A small brushed motor drives a toy gearbox through this pinion, at 12,800 rpm and up to 0.46 mN m, in grease and in rooms that may be damp. The motor's front face is the datum: a 3 mm bush stands 0.7 mm out of it, and a knurled 1 mm spindle 2.6 mm. Around the spindle, a hole in the deck leaves 2.9 mm up to z = 1.2. The mating wheel, in nylon, has 38 teeth of module 0.2, 4.74 mm away, from z = 1.7 to 2.5; the ratio is 4.22. Another wheel passes over the spindle at z = 4.5. The pinion must sit at the same height on every motor without a gauge. 100,000 a year.

The ratio asks for nine teeth. They are shifted outward by 0.35 module, which reduces the undercut so few teeth would have, and thinned by 0.09 module, because both gears swell in damp air.

It is moulded in nylon, which fills such fine teeth and the 0.22 mm of wall between their roots and the bore.

The bore is 0.985 mm, a press fit on the knurled spindle, and blind. It bottoms after 1.75 mm, so the underside always sits at z = 0.85, clear of the bush by 0.15 mm.

Below the teeth is a 2.5 mm hub, 0.4 mm high. It takes the gate, away from the teeth, fits in the deck's hole and ends 0.45 mm under the wheel. The teeth are 1.85 mm long and reach past both faces of the wheel, so the rotor's float never shortens the contact.

CAD program (build123d, mm):

```python
"""Motor pinion. Its underside is at z = 0 here, which is 0.85 mm above the motor's front face.

DECK_Z, MOTOR_Z and PINION_Z are heights over the underside of the gearbox's case; only their differences count here.
"""

from math import acos, cos, degrees, pi, radians, sin, tan
from build123d import *

PLATE = 1.2
MESHES = [(0.2, 9, 38), (0.25, 10, 38), (0.25, 10, 38), (0.3, 10, 30)]
PRESSURE_ANGLE = 20
PINION_SHIFT = 0.35
PINION_ADDENDUM = 0.9
TOOTH_FORMS = [(1.3, 0.55, 0.09), (1.3, 0.55, 0.09), (1.2, 0.25, 0.03), (1.25, 0.55, 0.03)]
DECK_Z = 16.9
PIN_GRIP = 0.015
PIN_MOUTH = 0.15
MOTOR_Z = DECK_Z - PLATE
SPINDLE_D = 1
SPINDLE_OUT = 2.6
PINION_HUB_D, PINION_HUB_H, PINION_FACE, PINION_Z = 2.5, 0.4, 1.85, 16.55
UP = (Align.CENTER, Align.CENTER, Align.MIN)


def level(z):
    return Plane.XY.offset(z)


def polar(radius, angle):
    return radius * cos(radians(angle)), radius * sin(radians(angle))


def edges_at(part, z):
    return part.edges().filter_by(Plane.XY).filter_by_position(Axis.Z, z - 0.01, z + 0.01)


def rims_at(part, z, diameter):
    return edges_at(part, z).filter_by(GeomType.CIRCLE).filter_by(lambda edge: abs(2 * edge.radius - diameter) < 0.005)


def teeth_outline(module, teeth, shift, addendum, dedendum, round_h, thinning):
    """Involute teeth with round roots; the first tooth points along +x."""
    pitch_r, pressure = module * teeth / 2, radians(PRESSURE_ANGLE)
    base_r = pitch_r * cos(pressure)
    tip_r, root_r = pitch_r + module * (addendum + shift), pitch_r - module * (dedendum - shift)
    foot_r = root_r + module * round_h
    start_r = max(base_r, foot_r)

    def half_angle(radius):
        roll = acos(min(base_r / radius, 1))
        return degrees((pi / 2 + 2 * shift * tan(pressure) - thinning) / teeth + tan(pressure) - pressure - tan(roll) + roll)

    step, foot, tip = 360 / teeth, half_angle(start_r), half_angle(tip_r)
    with BuildLine() as tooth:
        for side in (-1, 1):
            ThreePointArc(*[polar(r, side * half_angle(r)) for r in (start_r, (start_r + tip_r) / 2, tip_r)])
            if start_r > foot_r:
                Line(polar(foot_r, side * foot), polar(start_r, side * foot))
        Line(polar(tip_r, -tip), polar(tip_r, tip))
        ThreePointArc(polar(foot_r, foot), polar(root_r, step / 2), polar(foot_r, step - foot))
    with BuildSketch() as outline:
        with BuildLine():
            add([edge.rotate(Axis.Z, k * step) for k in range(teeth) for edge in tooth.edges()])
        make_face()
    return outline.sketch


def pinion_outline(mesh):
    module, teeth, _ = MESHES[mesh]
    return teeth_outline(module, teeth, PINION_SHIFT, PINION_ADDENDUM, *TOOTH_FORMS[mesh])


# Teeth on a low hub that stays clear of the first wheel, pressed on the motor's knurled spindle until its blind bore bottoms
with BuildPart() as pinion:
    Cylinder(PINION_HUB_D / 2, PINION_HUB_H, align=UP)
    extrude(level(PINION_HUB_H) * pinion_outline(0), PINION_FACE)
    Cylinder((SPINDLE_D - PIN_GRIP) / 2, MOTOR_Z + SPINDLE_OUT - PINION_Z, align=UP, mode=Mode.SUBTRACT)
    chamfer(rims_at(pinion, 0, SPINDLE_D - PIN_GRIP), PIN_MOUTH)

result = pinion.part
```
